This part forms the roof and the sloping front of a gas-tight glovebox chamber, 936 mm high and 780 mm deep at the floor, whose front leans back 7° from its lower edge. It meets a 3 mm stainless floor and back wall and, at both sides, stainless end flanges whose outer faces are 1190 mm apart; the front needs a window opening of 1074 x 800 mm, centred 470 mm up the slope, with a flat face round it for a gasket and for flat bars out to 575 mm either side of the middle, and the roof carries a valve stub, 34 mm outside and 22 mm in bore, 455 mm right of the middle and 260 mm behind the lower front edge. Inside is nitrogen or argon with under 1 ppm of oxygen and water, at up to 20 mbar above or below the room; 300 are needed a year.

Every seam is a possible leak, so roof and front are one sheet with a fold between them, and only its outer edges and the valve stub need gas-tight welds. It is 3 mm stainless 304, like the walls it joins. The outside is coated after welding; the inside stays bare, since paint could give off vapour into the gas.

The roof is the largest flat area, 665 mm from fold to back. At 20 mbar a strip 1 mm wide, taken as free at its ends, carries 0.002 x 665² / 8 = 111 N mm on 1.5 mm³. That is 74 MPa, against a yield of about 205.

The window is cut in the flat sheet. It leaves 58 mm at each side and about 70 mm above and below, enough for gasket and bars. The hole under the valve stub is 24 mm, so it does not narrow the 22 mm bore, and the stub still stands on 5 mm of sheet all round.

The part in build123d (millimetres):

```python
"""Shell front."""

from math import cos, radians, sin, tan
from build123d import *

WIDTH, DEPTH, STAND_H = 1200, 780, 970
HALF = WIDTH / 2
BOX_H, LEAN = 936, 7
WALL = 3  # shell and end panels
TOP = STAND_H + BOX_H
END_GASKET = 2
PANEL_X = HALF - WALL
SHELL_X = PANEL_X - END_GASKET
WINDOW_W, WINDOW_H, WINDOW_V = 1074, 800, 470  # v runs up the leaning front
PURGE_PORT = Vector(455, 260, TOP)
RIGHT, LEFT, REAR, FRONT, UP, DOWN = (Vector(v) for v in ((1, 0, 0), (-1, 0, 0), (0, 1, 0), (0, -1, 0), (0, 0, 1), (0, 0, -1)))
ZERO = Vector(0, 0, 0)
CUT = Mode.SUBTRACT


def at(origin, z=UP, x=None):
    """A place, by its origin and the ways of its z and x."""
    z = Vector(z)
    return Plane(Vector(origin), x_dir=x if x is not None else (REAR if abs(z.X) > 0.99 else RIGHT - z * z.X), z_dir=z).location


def rod(d, z0, z1, *places, mode=Mode.ADD):
    """A cylinder along z of each place."""
    with Locations(*(places or [ZERO])), Locations((0, 0, (z0 + z1) / 2)):
        Cylinder(d / 2, abs(z1 - z0), mode=mode)


def drill(d, z0, z1, *places):
    rod(d, z0, z1, *places, mode=CUT)


def outline(points):
    """A sketch through corners (x, y) or (x, y, radius); a negative radius is a chamfer."""
    with BuildSketch() as sketch:
        with BuildLine():
            Polyline(*[p[:2] for p in points], close=True)
        make_face()
        for p in points:
            if len(p) > 2 and p[2]:
                (fillet if p[2] > 0 else chamfer)(sketch.vertices().sort_by_distance((p[0], p[1], 0))[0], abs(p[2]))
    return sketch.sketch


def oblong(w, h, r=0, x=0, y=0):
    return [(x + a * w / 2, y + b * h / 2, r) for a, b in ((-1, -1), (1, -1), (1, 1), (-1, 1))]


def slab(points, z0, z1, on=Plane.XY, mode=Mode.ADD):
    """An outline on a plane, extruded from z0 to z1."""
    plane = on if isinstance(on, Plane) else Plane(on)
    extrude(plane.offset(z0) * outline(points), z1 - z0, dir=plane.z_dir, mode=mode)


def folded(points, t, r=None):
    """The section of a folded sheet whose metal lies left of the line through points; r is the inside radius."""
    r, line = r or t, [Vector(p) for p in points]
    ways = [(b - a).normalized() for a, b in zip(line, line[1:])]
    near, far = [], []
    for p, a, b in zip(line, [ways[0], *ways], [*ways, ways[-1]]):
        q, turn = p + UP.cross(a + b) * (t / (1 + a.dot(b))), a.cross(b).Z
        radii = (0, 0) if abs(turn) < 1e-6 else (r + t, r) if turn > 0 else (r, r + t)
        near.append((p.X, p.Y, radii[0]))
        far.append((q.X, q.Y, radii[1]))
    return near + far[::-1]


OUTWARD = Vector(0, -cos(radians(LEAN)), sin(radians(LEAN)))
SLOPE = at((0, 0, 0), OUTWARD)  # x across, y up the front, z out of it


def front_y(height, inset=0):
    return height * tan(radians(LEAN)) + inset / cos(radians(LEAN))


with BuildPart() as part:
    slab(folded([(DEPTH, BOX_H), (front_y(BOX_H), BOX_H), (front_y(0.5), 0.5)], WALL, 4), -SHELL_X, SHELL_X, Plane.YZ)
    slab(oblong(WINDOW_W, WINDOW_H, 5, 0, WINDOW_V), -WALL - 1, 1, SLOPE, CUT)
    drill(24, BOX_H - WALL, BOX_H, (PURGE_PORT.X, PURGE_PORT.Y))

result = part.part
```
